This end shield carries a servo motor on its machine and holds the drive-end bearing. Sizes in mm; z runs rearward from the mounting face.

- Machine: seat 115 square, pilot 95 j6 and 3 high, four 9 holes on a 130 circle at 45°
- Housing: starts at z = 10, bore 101 H6 with a lead-in, M5 threads at x ±51, y ±32.5. The joint must keep out dust and water jets (IP65).
- Bearing 25 × 52 × 15 at z = 12 to 27, width tolerance 0/−0.12. A flat retainer clamps its outer ring from behind with three M4 screws at radius 30, at 10°, 125° and 280°.
- Shaft seal 25 × 40 × 7, entered from the front, its front face at z = 2
- A circlip for the 25 shaft passes through the seal's seat to z = 12.
- Winding starts at z = 34.8.
- Loads: 790 N radial at the bearing, 14 N m, motor mass 8.8 kg
- 5,000 a year

One piece must centre pilot, bearing and housing on each other, and most of its volume can be hollow. I die-cast it in A380 and turn only the fits and joint faces, with 0.25 to 0.5 mm of stock on them, which the draft raises to 1 mm at the foot of the bearing seat.

The flange is 10 mm thick at the bolts. Elsewhere it is cored: an 86 mm recess in front leaves a 4 mm web, stiffened by eight ribs, and a groove from behind thins the rim. The bearing hub has a 4 mm wall and ends at z = 26.85. The narrowest bearing ends at 26.88, so the retainer always clamps the ring and never the hub, provided that the seat's depth of 14.85 is turned to 0/−0.1: the margin is only 0.03.

A 45 mm shoulder touches the outer ring alone. The 37 mm throat behind the seal lets the circlip through. A 6 mm spigot, 0.03 mm under the housing bore, carries a groove 1.5 mm deep for a 2 mm O-ring. The M5 heads sink 5.4 mm, below the mounting face. The retainer's threads break through into the recess, so they need sealant.

The model, in build123d:

```python
"""Front shield."""

from functools import cache
from math import cos, radians, sin, tan
from build123d import *

STOCK, FLANGE_STOCK = 0.5, 0.25  # on machined faces
DRAFT, CORE_DRAFT = 1.5, 3
LEAD_IN = 0.5
SPIGOT_PLAY = 0.03  # the shields centre the rotor in the stator; the stator's shrink fit draws the housing's mouths in by 0.02 of this
CLEARANCE = {2.5: 2.9, 3: 3.4, 4: 4.5, 5: 5.5}
FLANGE, FLANGE_T, FLANGE_R = 115, 10, 18
PILOT_D, PILOT_H = 95, 3
BOLT_CIRCLE, BOLT_HOLE = 130, 9
RECESS_D, RECESS_Z = 86, 5
HUB_D, HUB_Z = 47, 2
RIBS, RIB_W, RIB_Z = 8, 3, 2.4
TIE_X, TIE_Y = 51, 32.5  # the screws into the housing
TIE_SINK_D, TIE_SINK = 10, 5.4
RETAINER_R, RETAINER_ANGLES = 30, (10, 125, 280)
WEB_Z, BEARING_HUB_D, RETAINER_BOSS_D = 9, 60, 9
SPIGOT_L, SPIGOT_WALL, SPIGOT_LAND = 6, 4, 1.6
GROOVE_DEPTH = 1.5
GROOVE_W = 2.7
SAVER_R = 54.5
FRONT_SAVER_Z = 3.5
POCKET_X, POCKET_Y, POCKET_D = 33, 51.5, 6.5  # cored from behind where the flange has no screw
PIN_D, PIN_L = 3, 7  # cored leads for the tap drill
SEAL_D, SEAL_W = 40, 7  # DIN 3760 AS 25 x 40 x 7
SEAL_BACK_D = 37  # lets the circlip in
FRONT_BEARING, FRONT_BEARING_Z = (25, 52, 15, 33.6), 12  # 6205: bore, outside, width, inner ring
FRONT_BEARING_END = FRONT_BEARING_Z + FRONT_BEARING[2]
FRONT_HUB_END = FRONT_BEARING_END - 0.15  # the retainer clamps even the narrowest bearing
SHOULDER_D, SHOULDER_RELIEF = 45, 1  # bears on the outer ring only
FRONT_BORE = 101
STACK_Z = 59
BASE = (Align.CENTER, Align.CENTER, Align.MIN)


def slope(angle):
    return tan(radians(angle))


def polar(radius, angle):
    return radius * cos(radians(angle)), radius * sin(radians(angle))


def grid(x, y):
    return [(x, y), (-x, y), (-x, -y), (x, -y)]


def outline(corners, plane=Plane.XY):
    """A closed outline; a third number rounds that corner."""
    with BuildSketch(plane) as sketch:
        Polygon(*[corner[:2] for corner in corners], align=None)
        for radius in sorted({corner[2] for corner in corners if len(corner) == 3}):
            places = [Vector(corner[:2]) for corner in corners if corner[2:] == (radius,)]
            fillet([v for v in sketch.vertices() if any((Vector(v) - place).length < 1e-6 for place in places)], radius)
    return sketch.sketch


def half_section(corners):
    """The section of a round piece, from (radius, z) corners."""
    return outline(corners, Plane.XZ)


def drafted(places, d, start, end, draft):
    """Round bosses or pins along Z, d across at start; they narrow toward end, or widen if the draft is negative."""
    with BuildPart() as pins:
        with Locations([Pos(x, y, start) if end > start else forward(x, y, start) for x, y in places]):
            Cone(d / 2, d / 2 - abs(end - start) * slope(draft), abs(end - start), align=BASE)
    return pins.part


def forward(x, y, z):
    """The place of a hole or screw that is entered from the shaft end."""
    return Pos(x, y, z) * Rot(180, 0, 0)


TIES = grid(TIE_X, TIE_Y)
RETAINER_HOLES = [polar(RETAINER_R, angle) for angle in RETAINER_ANGLES]


def spigot(bore, root, way):
    """The turned outline of a spigot with its O-ring groove, from its root to its tip."""
    r = (bore - SPIGOT_PLAY) / 2
    floor, near, far = bore / 2 - GROOVE_DEPTH, root + way * SPIGOT_LAND, root + way * (SPIGOT_LAND + GROOVE_W)
    tip = root + way * SPIGOT_L
    return [(r, root), (r, near), (floor, near), (floor, far), (r, far), (r, tip - way * LEAD_IN), (r - LEAD_IN, tip)]


FRONT_SPIGOT = spigot(FRONT_BORE, FLANGE_T, 1)
PILOT = [(PILOT_D / 2 - LEAD_IN, -PILOT_H), (PILOT_D / 2, -PILOT_H + LEAD_IN), (PILOT_D / 2, 0)]
SEAL_SEAT = [(SEAL_D / 2 + LEAD_IN, HUB_Z), (SEAL_D / 2, HUB_Z + LEAD_IN), (SEAL_D / 2, HUB_Z + SEAL_W), (SEAL_BACK_D / 2, HUB_Z + SEAL_W)]
FRONT_SEAT = [(FRONT_BEARING[1] / 2 + LEAD_IN, FRONT_HUB_END), (FRONT_BEARING[1] / 2, FRONT_HUB_END - LEAD_IN), (FRONT_BEARING[1] / 2, FRONT_BEARING_Z),
              (SHOULDER_D / 2, FRONT_BEARING_Z), (SHOULDER_D / 2, FRONT_BEARING_Z - SHOULDER_RELIEF), (SEAL_BACK_D / 2, FRONT_BEARING_Z - SHOULDER_RELIEF)]
FRONT_CORES_MEET = FRONT_BEARING_Z - 2


def front_pins():
    """What the die cores from the mounting side: the counterbores, and leads for the retainer's holes."""
    return (drafted(TIES, TIE_SINK_D - 2 * STOCK, -FLANGE_STOCK, TIE_SINK - STOCK, CORE_DRAFT),
            drafted(RETAINER_HOLES, PIN_D, RECESS_Z, RECESS_Z + PIN_L, 2))


@cache
def front_shield_casting():
    front, back, hub_end = -FLANGE_STOCK, FLANGE_T + FLANGE_STOCK, FRONT_HUB_END + STOCK
    pilot, pilot_end, recess = PILOT_D / 2 + STOCK, -PILOT_H - STOCK, RECESS_D / 2
    ring, ring_end, hub = FRONT_BORE / 2 + STOCK, FLANGE_T + SPIGOT_L + STOCK, BEARING_HUB_D / 2
    inside = FRONT_BORE / 2 - SPIGOT_WALL
    seal, seat, throat = SEAL_D / 2 - STOCK, FRONT_BEARING[1] / 2 - STOCK, SEAL_BACK_D / 2 - STOCK
    with BuildPart() as casting:
        with BuildSketch(Plane.XY.offset(front)):
            RectangleRounded(FLANGE, FLANGE, FLANGE_R)
        extrude(amount=back - front, taper=1)
        Cylinder(pilot, 2 * hub_end, mode=Mode.SUBTRACT)
        # pilot ring, web, hubs and spigot
        revolve(half_section([
            (0, HUB_Z), (HUB_D / 2, HUB_Z, 0.5), (HUB_D / 2 + 0.3, RECESS_Z, 1), (recess - 0.5, RECESS_Z, 1.2), (recess, pilot_end), (pilot, pilot_end), (pilot + 0.1, front),
            (ring + 0.2, front), (ring + 0.2, back), (ring, ring_end), (inside, ring_end), (inside - 0.4, WEB_Z, 1.5), (hub + 0.8, WEB_Z, 1.5), (hub, hub_end), (0, hub_end)]), Axis.Z)
        # ribs in the recess
        with BuildSketch(Plane.XY.offset(RECESS_Z)):
            with PolarLocations((HUB_D + RECESS_D) / 4, RIBS):
                Rectangle((RECESS_D - HUB_D) / 2 + 2, RIB_W)
        ribs = extrude(amount=RIB_Z - RECESS_Z, taper=8, mode=Mode.PRIVATE)
        add([rib.fillet(0.8, rib.edges().group_by(Axis.Z)[0]) for rib in ribs.solids()])
        # bosses for the retainer's screws
        add(drafted(RETAINER_HOLES, RETAINER_BOSS_D, hub_end, WEB_Z, -DRAFT))
        # cored: seats, the groove and pockets that keep the flange thin, and the holes
        revolve(half_section([(ring + 0.2, back), (ring + 0.6, FRONT_SAVER_Z, 0.8), (SAVER_R - 0.4, FRONT_SAVER_Z, 0.8), (SAVER_R, back)]), Axis.Z, mode=Mode.SUBTRACT)
        add(drafted(grid(POCKET_X, POCKET_Y), POCKET_D, back, FRONT_SAVER_Z, CORE_DRAFT), mode=Mode.SUBTRACT)
        add(list(front_pins()), mode=Mode.SUBTRACT)
        revolve(half_section([
            (0, HUB_Z), (seal, HUB_Z), (seal - 0.3, HUB_Z + SEAL_W - STOCK), (throat, HUB_Z + SEAL_W - STOCK), (throat - 0.1, FRONT_CORES_MEET),
            (throat, FRONT_BEARING_Z + STOCK), (seat - 0.5, FRONT_BEARING_Z + STOCK), (seat, hub_end), (0, hub_end)]), Axis.Z, mode=Mode.SUBTRACT)
        with Locations((0, 0, front)), PolarLocations(BOLT_CIRCLE / 2, 4, 45):
            Cone(BOLT_HOLE / 2 - 1, BOLT_HOLE / 2 - STOCK, back - front, align=BASE, mode=Mode.SUBTRACT)
    return casting.part


with BuildPart() as shield:
    add(front_shield_casting())
    # turned: pilot and mounting face, spigot and hub, seal and bearing seats
    revolve(half_section([(HUB_D / 2, -2 * PILOT_H), (HUB_D / 2, -PILOT_H), *PILOT, (FLANGE, 0), (FLANGE, -2 * PILOT_H)]), Axis.Z, mode=Mode.SUBTRACT)
    revolve(half_section([(FLANGE, FLANGE_T), *FRONT_SPIGOT, (RECESS_D / 2, FLANGE_T + SPIGOT_L), (RECESS_D / 2, FRONT_HUB_END), *FRONT_SEAT, *SEAL_SEAT[::-1],
                          (0, HUB_Z), (0, STACK_Z), (FLANGE, STACK_Z)]), Axis.Z, mode=Mode.SUBTRACT)
    with Locations(forward(0, 0, 0)):
        with PolarLocations(BOLT_CIRCLE / 2, 4, 45):
            Hole(BOLT_HOLE / 2)
        with Locations(TIES):
            CounterBoreHole(CLEARANCE[5] / 2, TIE_SINK_D / 2, TIE_SINK)
    with Locations(RETAINER_HOLES):
        Hole(4 / 2)  # M4

result = shield.part
```
